When a fibre is glued into a fibre-optic plug, something has to lead its 0.9 mm buffered end into the flange and keep the epoxy off the spring around it. The part is carried by a spigot on the flange, 1.7 mm across and 2.0 mm long from a shoulder (the datum), and moves with it up to 0.8 mm to the rear at each mating. It passes through a spring of 2.2 mm inside diameter that ends 3.3 mm behind the datum, then through a 2.2 mm metal bore that ends at 12.7 mm; beyond that the passage narrows to 1.5 mm by 13.6 mm.

The part only guides and shields, so a plain length of thin tube is enough. I take PTFE: it slides past spring and metal, and it stretches over the spigot without glue. It is extruded and chopped with a blade.

The 1.6 mm bore is 0.1 mm tight on the spigot and leaves 0.35 mm a side round the buffered fibre. The 1.9 mm outside runs 0.15 mm clear of the 2.2 mm bore. Stretched on the spigot it grows to about 1.99 mm, which still clears the spring by 0.1 mm a side.

At 12 mm long it carries the epoxy's path well past the spring. Its end lies 0.7 mm inside the metal bore at rest. Pushed back 0.8 mm it stands at 12.8 mm, ahead of the narrow passage.

CAD program (OpenSCAD, mm):

```openscad
// Lead-in tube.

$fn = 96;

tube_d = 1.9;
tube_bore = 1.6;
tube_l = 12;

eps = 0.01;

difference() {
    cylinder(d = tube_d, h = tube_l);
    translate([0, 0, -eps])
        cylinder(d = tube_bore, h = tube_l + 2 * eps);
}
```
